Datum: the underside of the transformer tank's floor, and the tank's middle.
- Two beams, 820 mm apart, carry the tank on its wheels. Each runs across the tank and holds two.
- Axles of 25 mm lie 410 mm to each side of the middle and 75.5 mm below the floor. The wheels are 125 mm in diameter, with hubs 67 mm wide.
- The floor is 580 mm across, so the wheels stand 120 mm outside its edges.
- Load: 10.8 kN a wheel; 21.5 kN if uneven rails leave two wheels carrying everything.
- Room: 1000 mm long in all. A wheel stop lies 103 mm below the floor near one end.
- An earth cable's lug is bolted on with M10, 330 mm from the middle, on the outer side of either beam.
- Outdoor bay with possible oil drips. 240 a year.

Each wheel stands 120 mm outside the tank's floor, so the beam's ends are brackets. A channel with its back against the floor and its flanges down carries them and houses the wheels at the same time.

The section is 80 wide, 100 deep and 6 mm thick. With two wheels carrying everything, the bending stress at the floor's edge is 21.5 kN x 120 mm/27 000 mm³ = 96 N/mm², against 235 for mild steel. Inside it is 68 mm wide, which guides a 67 mm hub.

At 100 mm deep it keeps 12 mm of steel under the axle holes and still passes 3 mm above the wheel stop. The length of 960 mm covers the wheels.

Channel bought in lengths of this section only needs sawing, drilling and tapping, so 240 a year need no tooling. The M10 hole for the earth lug goes through both flanges; the same beam then serves on either side. Beams and axles are welded and painted with the tank.

CAD program (CadQuery, mm):

```python
"""Carriage beam.

Y runs along the beam from the tank's middle, and z = 0 is the underside of the tank's floor.
x = 0 is the beam's own middle line, 410 mm to one side of the tank's middle.
"""

import cadquery as cq

WHEELBASE = 820
WHEEL_D = 125
AXLE_D = 25
CARRIAGE_W, CARRIAGE_H, CARRIAGE_T, CARRIAGE_L = 80, 100, 6, 960
TANK_Z = 150
TANK_FLOOR_T = 12
TANK_BOND_Y = -330


def drill(points, d, depth):
    """Round cutters along X about the middle, at the (y, z) points."""
    return cq.Workplane("YZ").pushPoints(points).circle(d / 2).extrude(depth / 2, both=True)


def channel(width, height, wall, length):
    """Channel along Y about its middle, its back on z = 0 and its flanges up."""
    return (
        cq.Workplane("XY")
        .box(width, length, height, centered=(True, True, False))
        .cut(
            cq.Workplane("XY", origin=(0, 0, wall))
            .box(width - 2 * wall, length, height - wall, centered=(True, True, False))
        )
    )


axle_z = WHEEL_D / 2 + TANK_FLOOR_T - TANK_Z

result = (
    channel(CARRIAGE_W, CARRIAGE_H, CARRIAGE_T, CARRIAGE_L)
    .rotate((0, 0, 0), (0, 1, 0), 180)
    .cut(drill([(-WHEELBASE / 2, axle_z), (WHEELBASE / 2, axle_z)], AXLE_D, CARRIAGE_W))
    .cut(drill([(TANK_BOND_Y, -CARRIAGE_H / 2)], 10, CARRIAGE_W))  # M10 for the earth bond
)
```
